A spring balancer on a heavy robot arm ends in an eye that swings on a fixed pin. This part keeps the eye from walking off the pin's free end.

- The pin's journal is 40 mm in diameter. Its end face has three M6 threads, 14 mm deep, on a 22 mm circle.
- The eye is 38 mm wide and 86 mm across. Its outer face lies 0.5 mm behind the pin's end.
- A needle bearing and its seals fill a 50 mm bore in the eye, flush with the face.
- The balancer pulls up to 18.6 kN across the pin. One degree out of line, that gives 0.3 kN along it.
- The eye turns slowly back and forth, in a greasy and dusty place.
- It must come off with a hex key. 120 a year.

The cap has to reach past the 50 mm bearing bore and catch the eye's solid steel. I make it 66 mm across, which overlaps the steel by 8 mm all round and stays inside the eye's 86 mm outline. Because the pin stands 0.5 mm proud, a flat disc clamps on the pin and leaves the eye free to turn, so no step is needed.

It is 8 mm thick. An M6 × 20 screw then enters the pin by 12 mm, within the 14 mm thread. The side load of 0.3 kN is only 0.1 kN per screw.

Three plain 6.6 mm holes on the 22 mm circle match the pin. The disc is turned from C45 bar with its corners chamfered, drilled in a jig and painted.

The part in FreeCAD (millimetres):

```python
"""Eye cap."""

import FreeCAD as App
import Part
from FreeCAD import Vector
from math import cos, radians, sin


def circle(count, d):
    turns = [radians(360 * k / count) for k in range(count)]
    return [(d / 2 * cos(a), d / 2 * sin(a)) for a in turns]


CLEAR = {3: 3.4, 4: 4.5, 5: 5.5, 6: 6.6, 8: 9, 10: 11, 12: 13.5, 16: 17.5, 20: 22, 24: 26}
LEAD_IN = 1
EYE_CAP = (66, 8)
EYE_CAP_SCREWS = (6, circle(3, 22))  # thread, and their places on the joint face

d, height = EYE_CAP
size, points = EYE_CAP_SCREWS

disc = Part.makeCylinder(d / 2, height)
rims = [e for e in disc.Edges if isinstance(e.Curve, Part.Circle)]
disc = disc.makeChamfer(LEAD_IN, rims)

holes = [Part.makeCylinder(CLEAR[size] / 2, height + 2, Vector(x, y, -1)) for x, y in points]
disc = disc.cut(holes)

result = disc
Part.show(result)
```
